- Holds a position sensor 0.2 mm from an iron strip that slides ±0.31 mm past it. The gap must be adjustable once, at assembly.
- Datum, mm: the sensor's axis z; z 0 on the bracket's seat, positive outward.
- Sensor: 5 in diameter, 4 long, looks down. Its collar is 6 by 0.8, with a flat 2.5 from the axis toward +y that must set its angle.
- Strip: top face at z −2.1.
- Bracket: 7 mm bore from z 0 down to −1.9; M2 thread at (0, 7.6).
- Room above the seat: a 4.3 radius round the axis, and x ±3.3 along y. A wall stands at z 5, and leads must pass under it.
- Load: 0.4 g of sensor, 0.2 N at 50 g. Vacuum, 4 K.
- 4 a year.

This piece sets a 0.2 mm gap and an angle, with almost no load. It is milled from aluminium 6061-T6, most of it in one clamping from the nose, so that barrel and bore share an axis.

The barrel measures 6.96 mm in the 7 mm bracket bore. It runs down to z −1.9, level with the sensor's face. The sensor slides into a 5.05 mm bore, and its collar seats at z 2.1. To adjust the gap, the flange's underside is faced a little, which lowers the sensor toward the strip. That can only close the gap, so the flange has 0.2 mm of spare metal underneath, down to z −0.2 on the drawn part. The gap starts at 0.4 mm and is faced down to 0.2 mm, which nominally brings the flange's underside to z 0. Without the spare metal the gap would start at 0.2 mm, and one that came out too small couldn't be opened. The spare makes up for as much as 0.2 mm of such error.

The flange is 3.5 mm thick, and nominally 3.3 mm once faced, at an ear that reaches out to one countersunk M2 screw. The ear is left 1.2 mm higher than the collar's seat. Its edge, 2.53 mm from the axis, lies against the sensor's flat and clocks it without a separate key. Everything stays well below the wall at z 5, which leaves room for the leads.

The part in CadQuery (millimetres):

```python
"""Sensor holder. Its flange is faced to sit on z = 0 and its barrel runs down through the motor bracket; the raised ear clocks the sensor by its flat"""

import cadquery as cq

THREAD = {2: (0.4, 1.6, 2.2), 2.18: (0.454, 1.8, 2.4), 2.5: (0.45, 2.05, 2.7), 3: (0.5, 2.5, 3.2), 4: (0.7, 3.3, 4.5)}
LEAD_IN = 0.3
M2_COUNTERSINK = 4.5
BOND = 0.05  # glue line
SENSOR_D = 5
SENSOR_L = 4
SENSOR_GAP = 0.2
JIGGLE_TARGET_X = 31.2
JIGGLE_FACE_X = JIGGLE_TARGET_X + SENSOR_GAP
KEY_FLAT = SENSOR_D / 2 + 0.03
THERMO_X = 33.3
HOLDER_D, HOLDER_R, HOLDER_T, HOLDER_SCREW = 7, (4, 3), 3.3, 7.6  # the holder's flange is faced to suit, to set the sensor's gap
HOLDER_SPARE = 0.2  # metal under the flange for that facing, which can only close the gap
HOLDER_NOSE, HOLDER_SEAT = JIGGLE_FACE_X - THERMO_X, JIGGLE_FACE_X + SENSOR_L - THERMO_X

FIT = 0.02

seat = cq.Workplane("XY", origin=(0, 0, HOLDER_SEAT))

holder = (
    cq.Workplane("XY", origin=(0, 0, -HOLDER_SPARE))
    .circle(HOLDER_R[0])
    .extrude(HOLDER_T + HOLDER_SPARE)
)
ear = (
    cq.Workplane("XY", origin=(0, 0, -HOLDER_SPARE))
    .center(0, HOLDER_SCREW / 2)
    .slot2D(HOLDER_SCREW + 2 * HOLDER_R[1], 2 * HOLDER_R[1], 90)
    .extrude(HOLDER_T + HOLDER_SPARE)
)
barrel = cq.Workplane("XY").circle(HOLDER_D / 2 - FIT).extrude(HOLDER_NOSE).faces("<Z").edges().chamfer(LEAD_IN)

holder = (
    holder.union(ear)
    .copyWorkplane(seat)
    .center(0, (KEY_FLAT - HOLDER_R[0]) / 2)
    .rect(2 * HOLDER_R[0], KEY_FLAT + HOLDER_R[0])
    .cutBlind(HOLDER_T)
    .union(barrel)
    .copyWorkplane(seat)
    .circle((SENSOR_D + BOND) / 2)
    .cutBlind(-SENSOR_L)
    .copyWorkplane(cq.Workplane("XY", origin=(0, 0, HOLDER_T)))
    .pushPoints([(0, HOLDER_SCREW)])
    .cskHole(THREAD[2][2], M2_COUNTERSINK, 90)
)

result = holder
```
